Design the insulating front of an M12 A-coded plug, 10,000 a year. Datum: its rear joint plane, positive forward.

- Rear housing, polyamide 6: bore 8.5 ±0.05 mm for 2.5 mm, then 9.1 mm up to +3.5 mm. A permanent joint. The housing's floor, at the datum, has a pocket in its middle, 1.6 mm wide and 0.8 mm deep, for a gate mark.
- A metal screw turns round this part: bore 9.5 mm, ending in a conical mouth of 10.45 mm, its surface at 50° to the end face. At +19.15 mm its tip pushes this part forward, with up to 314 N against the cable's pull.
- Pins: four on a 5.0 mm circle, 2.0 mm beads for the first 0.8 mm, 1.7 mm shanks up to +9.8 mm, tapering to 1.0 mm at +10.5 mm, then straight up to +19.0 mm. Protect the tips.
- Mating boss: 8.1 mm across, 7.8 mm long, with a keyway 1.6 mm wide and 7.3 mm long, cut to 3.1 mm radius midway between two poles. An O-ring, 1.2 mm thick, lies at its root; this part must squeeze it before the boss bottoms.
- Mating nut: 10.9 mm clear.
- UL 94 V-0; damp, -10 to 70 °C.

Only 0.7 mm a side lies between the boss and the turning screw, and a wall and two gaps must share it. The shroud is 8.25 mm inside and 9.3 mm outside, a wall of about 0.55 mm. If damp swells it by 2% it reaches 9.49 mm and only just clears the screw, so the fit is to be tested damp. The rim is 10.6 mm: swollen alike, it reaches 10.81 mm, which leaves 0.09 mm in the mating nut's 10.9 mm. A 10.7 mm rim would reach 10.91 mm and have no room left.

That thin wall sets the material: unfilled polyamide 6, V-0 grade, which flows more easily than a glass-filled one. The mould is fed from the middle of the rear face. The 9.0 mm neck makes an ultrasonic shear weld in the housing's smaller bore.

The wall's section is about 15 mm², so 314 N gives 21 MPa. This is the part's weak point, to be pull-tested damp and at 70 °C. The screw pushes on a matching 50° cone behind the 10.6 mm rim.

The shroud is 9 mm deep, more than the boss's length, so the rim reaches the O-ring first. It also stands 1.5 mm beyond the pins' tips. A 1.2 mm key allows one way in.

The model, in CadQuery:

```python
"""Male carrier."""

from math import radians, tan
import cadquery as cq

DRAFT = 0.6                                     # degrees
PLAY = 0.2                                      # behind the screw, and from the key's end to the rim's
SCREW_FLOAT = 0.4
POLES = 4
POLE_CIRCLE = 5
PIN_D = 1
SHROUD_BORE = 8.25
SHROUD_DEPTH = 9
KEY_ANGLE, KEY_W, KEY_R = 45, 1.2, 3.3          # between poles 1 and 2
BARREL_L = 29.5
SPIGOT_L = 4
RING_L = 6
SCREW_RIBS_L = 3.5
SCREW_HEX_L = 2.5
SCREW_NOSE_L = 8.05
RING_LIP = 1
SCREW_MOUTH = 10.45
NECK_D = 9
WELD_L = 3.5
FLANGE_T = 1.3
SHEAR_L = 2.5
RIM_D, RIM_L = 10.6, 1.26                                   # has room to swell 2% in the mating nut
RIM_SEAT = 50                                               # degrees: the cone behind the rim, on which the screw's tip centres and pushes
SHROUD_D = 9.3                                              # a wall of 0.55, with room to swell 2% in the screw's bore
ENTRY_L = 0.8
SLIP = 0.1
CAVITY_D = 1.9
FLANGE_Z = BARREL_L + SPIGOT_L
RING_Z = FLANGE_Z + FLANGE_T + RING_LIP - RING_L
COUPLING_Z = RING_Z + RING_L + PLAY
CARRIER_Z = FLANGE_Z + FLANGE_T - WELD_L
SCREW_GRIP_L = SCREW_HEX_L + SCREW_RIBS_L
SCREW_L = SCREW_GRIP_L + SCREW_NOSE_L
RIM_OVERHANG = (RIM_D - SCREW_MOUTH) / 2 * tan(radians(RIM_SEAT))       # the rim's cone runs on past the screw's mouth
SHROUD_END = COUPLING_Z + SCREW_L + SCREW_FLOAT + RIM_OVERHANG + RIM_L


def turn(*corners):
    """Revolves an outline of (diameter, z) about z."""
    outline = cq.Workplane("XZ").polyline([(d / 2, z) for d, z in corners]).close()
    return outline.revolve(360, (0, 0, 0), (0, 1, 0))


def slim(d, length):
    """A diameter after that length of draft; a negative length widens it."""
    return d - 2 * tan(radians(DRAFT)) * length


def seat(mouth, d):
    """The depth of the rim's cone between two diameters."""
    return (mouth - d) / 2 * tan(radians(RIM_SEAT))


def poles():
    return cq.Workplane("XY").polarArray(POLE_CIRCLE / 2, 0, 360, POLES)


def cavities(depth, d=CAVITY_D):
    """The drafted holes for the contacts' beads and shanks, from a carrier's rear face."""
    return poles().circle(slim(d, -depth) / 2).extrude(depth, taper=DRAFT)


end = SHROUD_END - CARRIER_Z
floor, rim = end - SHROUD_DEPTH, end - RIM_L

key = (
    cq.Workplane("XY", origin=(0, 0, floor))
    .transformed(rotate=(0, 0, KEY_ANGLE))
    .center(KEY_R + 0.55, 0)
    .rect(1.1, KEY_W)
    .extrude(SHROUD_DEPTH - PLAY, taper=DRAFT)
)

carrier = (
    turn((0, 0), (NECK_D, 0), (NECK_D, SHEAR_L), (SHROUD_D, rim - seat(RIM_D, SHROUD_D)),
         (RIM_D, rim), (RIM_D, end - 0.3), (RIM_D - 0.5, end), (SHROUD_BORE, end), (slim(SHROUD_BORE, SHROUD_DEPTH), floor), (0, floor))
    .union(key)
    .cut(cavities(floor - ENTRY_L))
    .cut(poles().circle((PIN_D + SLIP) / 2).extrude(floor))
)

result = carrier
```
